A robot's tool flange, 75 mm across, ends in a 63 mm spigot, 7 mm high, with four M6 threads and one 6 mm pin hole on a 50 mm circle, the threads from 0° and the pin at 225°, and a 31.5 mm recess 6 mm deep in its middle. This part fixes two things to it: a square gripper post, 30 mm wide with corners of 2 mm radius and an M8 thread in its end, on the flange's axis below, and a camera of about 0.5 kg on two M6 studs 9 mm long, at x −55, y ±17 mm. The whole tool weighs up to 5 kg with its centre 200 mm ahead, and neither post nor camera may shift when knocked; 3,000 a year, indoors.

One flat plate can hold both, so I laser cut it from 10 mm 6061 and mill the seats. A disc 76 mm across covers the flange, and a tongue 60 mm wide reaches out to x −63 for the camera. On top, a 63.1 mm recess 3 mm deep centres the plate on the spigot, leaving 7 mm under the M6 screws; a pressed pin fixes its angle. Underneath, a 30.2 mm square pocket 1.5 mm deep keeps the post from turning on its single M8 button-head screw, whose 4.4 mm high head hides in the flange's own recess; a cap head, 8 mm high, would not. The post then needs no second fastener. The tongue keeps the full 10 mm, so the 9 mm camera studs find thread along their whole length. Hands meet this part during set-up, so the outline is chamfered 0.5 mm on both sides before powder coating. The coat, 0.06 to 0.08 mm thick, would more than fill the recess's 0.05 mm of play a side, and would creep under the screws until they loosen. So the recess, the pocket, all holes and a 12 mm circle round each M6 hole underneath are masked.

The model, in CadQuery:

```python
"""Camera bracket."""

import math
import cadquery as cq

SLIP = 0.025
PLATE_EDGE = 0.5
CLEAR = {2: 2.4, 2.5: 2.9, 3: 3.4, 4: 4.5, 5: 5.5, 6: 6.6, 8: 9}


def polar(r, angle, z=0):
    return (r * math.cos(math.radians(angle)), r * math.sin(math.radians(angle)), z)


def bolt_circle(r, count, start=0, z=0):
    return [polar(r, start + 360 * k / count, z) for k in range(count)]


PIN_GRIP = 0.02  # a dowel's press hole is reamed so much under size
TOOL_SPIGOT = (31.5, 7)
TOOL_PCR = 25
TOOL_PIN = 6
TOOL_PIN_AT = 225
TOOL_HOLES = bolt_circle(TOOL_PCR, 4)
BRACKET_R, BRACKET, BRACKET_LIP, TONGUE = 38, 7, 3, (-63, 60)
POST = 30
POST_SEAT = 1.5
POST_POCKET = (POST + 0.2, POST + 0.2, 2.1)
PILLAR_M = 6
PILLARS = [(-55, side * 17) for side in (-1, 1)]

base = cq.Workplane("XY", origin=(0, 0, -BRACKET))
tongue = base.center(TONGUE[0] / 2, 0).rect(-TONGUE[0], TONGUE[1]).extrude(BRACKET + BRACKET_LIP)
spigot = cq.Workplane("XY").circle(TOOL_SPIGOT[0] + 2 * SLIP).extrude(BRACKET_LIP)  # centres on the flange's 63 h7
post_pocket = (  # keeps the post from turning
    base.rect(POST_POCKET[0], POST_POCKET[1])
    .extrude(POST_SEAT)
    .edges("|Z")
    .fillet(POST_POCKET[2])
)

bracket = (
    base.circle(BRACKET_R)
    .extrude(BRACKET + BRACKET_LIP)
    .union(tongue)
    .edges("|Z")
    .filter(lambda e: e.Center().x < 0)
    .fillet(7)
    .cut(spigot)
    .faces("<Z or >Z")
    .edges()
    .chamfer(PLATE_EDGE)
    .cut(post_pocket)
)

bracket = (
    bracket.faces(">Z")
    .workplane(origin=(0, 0, 0))
    .pushPoints([(0, 0)])
    .hole(CLEAR[8])
    .pushPoints(TOOL_HOLES)
    .hole(CLEAR[6])
    .pushPoints([polar(TOOL_PCR, TOOL_PIN_AT)])
    .hole(TOOL_PIN - PIN_GRIP)
    .pushPoints(PILLARS)
    .hole(PILLAR_M)
)

result = bracket
```
